At each end of a row of three AAA cells in a toy, a plate takes the current, up to 1.3 A, to a soldered lead; that makes 200,000 plates a year. From the cell's axis, the plate slides up into a plastic slot that stops it at +3.5 mm. The slot is 9.0 mm wide and 0.36 mm thick at the top, and widens by 0.6° a side toward its mouth; a door closes it at −5.4 mm. An opening 3.4 mm wide leads up through the bay's roof, whose top is at +7.1 mm. One plate meets the cell's plus tip; the other carries a soldered spring, 4.2 mm outside, of 0.4 mm wire, with about 4 N.

One flat stamping can do both jobs. I use 0.4 mm DC01 steel, which solders well once nickel-plated and keeps a clean contact face.

The plate is 8.8 mm wide. A small barb on each edge brings it to 9.4 mm. Where the barbs sit the slot measures 9.13 mm, so each bites 0.13 mm into the plastic and the plate stays put without screw or glue. The slot's tight top also pinches its thickness.

A dimple 0.8 mm high is embossed on the cell's axis. At the plus end it gives the tip a definite place to touch. At the other end its 3.3 mm foot fits inside the spring, which is 3.4 mm there, and centres it for soldering.

A 3 mm tag runs up through the bay's roof to +10.5 mm. It has a 1.5 mm hole for the lead, whose edge is 1 mm clear of the plastic. The same hole pilots the strip in the press tool.

CAD program (build123d, mm):

```python
"""Single contact."""

import math
from build123d import *

DRAFT = 1
PIN_DRAFT = 0.6
CELL_PITCH = 10.8
CONTACT_T = 0.4
CONTACT_W = 8.8
CONTACT_UP = 3.5
CONTACT_DOWN = 4.8
BARB = 0.3
DIMPLE_D, DIMPLE_H, TAG_W, TAG_UP, TAG_HOLE, TAG_HOLE_UP = 1.7, 0.8, 3, 10.5, 1.5, 8.9
BASE = (Align.CENTER, Align.CENTER, Align.MIN)


def lean(height, angle=DRAFT):
    """How far a wall of that height moves over at that angle."""
    return abs(height) * math.tan(math.radians(angle))


def post(d, z0, z1, draft=PIN_DRAFT, mode=Mode.ADD):
    """A round boss at each current location: d across at z0, widening by the draft toward z1."""
    radii = [d / 2, d / 2 + lean(z1 - z0, draft)][:: 1 if z1 > z0 else -1]
    with Locations((0, 0, min(z0, z1))):
        if draft:
            Cone(*radii, abs(z1 - z0), align=BASE, mode=mode)
        else:
            Cylinder(d / 2, abs(z1 - z0), align=BASE, mode=mode)


def contact_outline(cells):
    """A contact's blank about the middle of its cells, with a barb on each edge; a single one has a solder tag."""
    half = (CONTACT_W + (cells - 1) * CELL_PITCH) / 2
    right = [(half, -CONTACT_DOWN), (half, -3.2), (half + BARB, -3), (half + BARB, -2.4), (half, -1), (half, CONTACT_UP)]
    right += [(TAG_W / 2, CONTACT_UP), (TAG_W / 2, TAG_UP)] * (cells == 1)
    return right + [(-x, y) for x, y in reversed(right)]


def dimples(cells):
    return [((k - (cells - 1) / 2) * CELL_PITCH, 0) for k in range(cells)]


def contact_hole(cells):
    """The hole that pilots the strip; in a tag it takes the lead."""
    return (0, TAG_HOLE_UP) if cells == 1 else (0, 0)


cells = 1

with BuildPart() as plate:
    with BuildSketch():
        Polygon(*contact_outline(cells), align=None)
        with Locations(contact_hole(cells)):
            Circle(TAG_HOLE / 2, mode=Mode.SUBTRACT)
    extrude(amount=CONTACT_T)
    with Locations(*dimples(cells)):
        post(DIMPLE_D, CONTACT_T + DIMPLE_H, CONTACT_T, 45)
        post(DIMPLE_D, DIMPLE_H, 0, 45, Mode.SUBTRACT)

result = plate.part
```
